One 3.5-inch hard disk, up to 26.1 mm thick and 0.7 kg, hangs on edge beside a drive cage. Take x from the chassis centre, y back from the rack rails, z up from the underside. The cage's top is at z = 162 and its left side at x = 76.2. Ahead of y = 45.5 the top runs on to the left beyond that side, so the disk must stay behind there. To the left, a sheet wall has its face at x = 41.3 and reaches back to y = 111.

The cage top has an M3 thread at (71.4, 40) and a raised tab, 9 mm wide, that starts at (96.5, 79) and points back 14 mm with 1.3 mm of room under it. Screws for another drive at x = 84, y = 48.5 and 108.5 must stay reachable, and so must the bay's front screw at (94, 34.7), whose head is 7.8 mm wide. The disk is 101.6 mm wide and has 6-32 side holes 60 mm apart, 6.35 mm from its base; these fall at y = 63 and 123, with its centre of mass near y = 120. It must hold at 10 G and come out with one screw. 3,000 a year.

A C folded from 1.2 mm galvanised steel grips the disk above and below, with 102.4 mm between its flanges. The web's outer face is at x = 47.5 and the screw holes are at 55.5, so a 26.1 mm disk ends 0.95 mm short of the cage.

The top flange lies on the cage and has a window for the tab. The bracket drops over the tab and slides 8.8 mm forward, so the tab holds it down; one countersunk screw locks it. The window narrows from 21 to 18.3 mm at the tab's root, which leaves 0.15 mm each side of a tab 18 mm wide and keeps the bracket from turning about its screw.

At 10 G the disk pulls 69 N. Upward, 80 mm behind the screw, that puts about 120 N on the tab, some 45 mm behind it. The flange lifts the tab 5.5 mm from its root, which on 9 x 1.2 mm is about 300 MPa; plain galvanised sheet yields at around 250, so a 9 mm tab bends. The cage top's designer is therefore asked for a tab 18 mm wide, its middle still at x = 96.5, which brings this to about 150 MPa; the window is cut for that width. Until the cage top has this tab, the upward 10 G is missed, and the 9 mm tab leaves 4.65 mm each side, so the bracket can turn. Downward, the disk's middle hangs about 16 mm outside the flat of the cage's top: 1.1 N m over the 53 mm of flange left beside the cut-outs is about 90 MPa. Nearer the tab the window leaves 38 mm, where even the whole 1.1 N m is about 120 MPa.

Sideways, away from the cage, the flange alone doesn't hold 10 G: the disk's middle is 51 mm below it, and 3.5 N m over the same 53 mm is about 270 MPa. So a rubber pad 6 mm thick is glued low on the web's outer face at y = 85 to 105 and z = 62 to 82, 0.2 mm short of the wall at x = 41.3. The pad leans on the wall with about 40 N and takes this moment off the flange.

Two cut-outs leave the other drive's screws free.

The model, in CadQuery:

```python
"""Disk bracket."""

import cadquery as cq

T = 1.2
BEND = 2 * T  # outside radius; the inside radius is one thickness
UNC = 3.5
CLEAR = {3: 3.4, UNC: 4, 4: 4.5}
FLAT_HEAD = {3: (5.5, 3.8), 4: (7.5, 4.5)}  # undercut countersunk heads: top and bottom of the cone
CAGE_Y = (29.4, 165)
CAGE_TOP = 162
SMALL_X = 77.4
DISK_X, DISK_REAR, DISK_WEB_Y = (47.5, 109.4), 131.4, 57.5  # for a disk 26.1 high, SFF-8301
TAB_X, TAB_Y, TAB_W, TAB_PLAY, TAB_WINDOW = 96.5, 79, 18, 0.15, (21, 15)  # the tab that holds the disk bracket down and keeps it from turning
DISK_SCREW = (71.4, 40)

(left, right), top, front = DISK_X, CAGE_TOP + T, CAGE_Y[0]
slot, low = (78.6, 88.6), CAGE_TOP - 102.4 - T
throat, rear = TAB_W / 2 + TAB_PLAY, 5.5
mouth, fore = throat - TAB_WINDOW[0], rear - TAB_WINDOW[1]
window = [(mouth, fore), (throat, fore), (throat, rear), (-throat, rear), (-throat, 0), (mouth, -2.5)]  # narrows to the tab's root
head, neck = FLAT_HEAD[3]

web = (  # a rubber pad 20 x 20 x 6, glued low on its outer face, leans on the wall
    cq.Workplane("XZ", origin=(0, DISK_REAR, 0))
    .moveTo(left + 10, top)
    .lineTo(left + BEND, top)
    .tangentArcPoint((left, top - BEND), relative=False)
    .lineTo(left, low + BEND)
    .tangentArcPoint((left + BEND, low), relative=False)
    .lineTo(SMALL_X - 2, low)
    .lineTo(SMALL_X - 2, low + T)
    .lineTo(left + BEND, low + T)
    .tangentArcPoint((left + T, low + BEND), relative=False)
    .lineTo(left + T, top - BEND)
    .tangentArcPoint((left + BEND, CAGE_TOP), relative=False)
    .lineTo(left + 10, CAGE_TOP)
    .close()
    .extrude(DISK_REAR - DISK_WEB_Y)
)

plate = (
    cq.Workplane("XY", origin=(0, 0, CAGE_TOP))
    .polyline([
        (left + BEND, front), (slot[0], front), (slot[0], 58.4), (slot[1], 58.4),
        (slot[1], 40), (right, 40), (right, DISK_REAR), (left + BEND, DISK_REAR),
    ])
    .close()
    .extrude(T)
    .edges("|Z").edges(">X")
    .fillet(2)
)

bracket = (
    web.union(plate)
    .copyWorkplane(cq.Workplane("XY", origin=(0, 0, top)))
    .moveTo(sum(slot) / 2, (92 + 111.5) / 2)
    .rect(slot[1] - slot[0], 111.5 - 92)
    .cutBlind(-T)
    .polyline([(TAB_X + x, TAB_Y + y) for x, y in window])
    .close()
    .cutBlind(-T)
    .pushPoints([(left + 8, y) for y in (63, 123)])
    .hole(CLEAR[UNC])  # 3.5-inch disk, SFF-8301
    .pushPoints([DISK_SCREW])
    .cskHole(neck, head, 90)
)

result = bracket
```
